Thin syringes sink so far into a pump's grooves that its clamp bar can't touch them. We want a loose insert that goes between bar and barrels, and presses on up to three at once.

The holder has three V-grooves of 72 degrees at 31 mm pitch, 19 mm deep to the point of the V. Barrels run from 6 to 14 mm. The top of a 6 mm barrel lies 10.9 mm below the holder's top face, and that of a 14 mm barrel 0.1 mm below. The bar above is 18 mm wide along the barrels, with a flat silicone pad 10 mm wide under it, and is pulled down finger-tight by nuts on two M4 studs 100 mm apart. It can rise 37 mm above its place on a 16.5 mm barrel.

The needles may be at high voltage, so the insert must not conduct. It gets splashed with ethanol and acetone and lies on the bench when not in use. One goes with each pump, 200 a year.

The smallest barrel sets the finger length: its top is 10.9 mm down, so fingers of 12 mm reach it with 1.1 mm left to press with before the comb's back meets the holder. Fingers of 11 mm would leave only 0.1 mm, which isn't enough: a barrel 0.1 mm under size lies 0.14 mm lower, and the comb wouldn't touch it. Three of them at 31 mm pitch match the grooves. Each is 8 mm wide. At the depth of a 6 mm barrel's top the groove is still about 11.8 mm wide, so the finger doesn't jam in the V.

The back is 86 mm long and 8 mm high, which passes between the studs with 5 mm to spare at each end. I rout the whole outline from 10 mm acetal plate. Acetal insulates, is stiff enough for finger-tight nuts and stands the solvents. The 10 mm thickness is also the comb's footing under the bar's pad.

Inner corners at the fingers' roots have 3.5 mm radii, which suit the cutter and spread the stress. Outer corners are rounded to 2 mm, which leaves a 4 mm flat on each fingertip.

CAD program (CadQuery, mm):

```python
"""Comb."""

import cadquery as cq

GROOVE_PITCH = 31
GROOVE_X = (-GROOVE_PITCH, 0, GROOVE_PITCH)
BAR_T = 10
BAR_R = 2
COMB_L = 86
COMB_W = 8
FINGER_W, FINGER_L, FINGER_ROOT_R = 8, 12, 3.5  # stood under the bar, the comb presses on barrels of 6 to 14 in the grooves

comb = cq.Workplane("XY").rect(COMB_L, COMB_W).extrude(BAR_T).edges("|Z").fillet(BAR_R)

for x in GROOVE_X:
    finger = (
        cq.Workplane("XY")
        .center(x, COMB_W / 2 + FINGER_L / 2)
        .rect(FINGER_W, FINGER_L)
        .extrude(BAR_T)
        .edges("|Z and >Y")
        .fillet(BAR_R)
    )
    comb = comb.union(finger)

# the finger roots, without the ends of the bar
roots = cq.selectors.BoxSelector(
    (-GROOVE_PITCH - FINGER_W, COMB_W / 2 - 1, 0),
    (GROOVE_PITCH + FINGER_W, COMB_W / 2 + 1, BAR_T),
)
comb = comb.edges("|Z").edges(roots).fillet(FINGER_ROOT_R)

result = comb
```
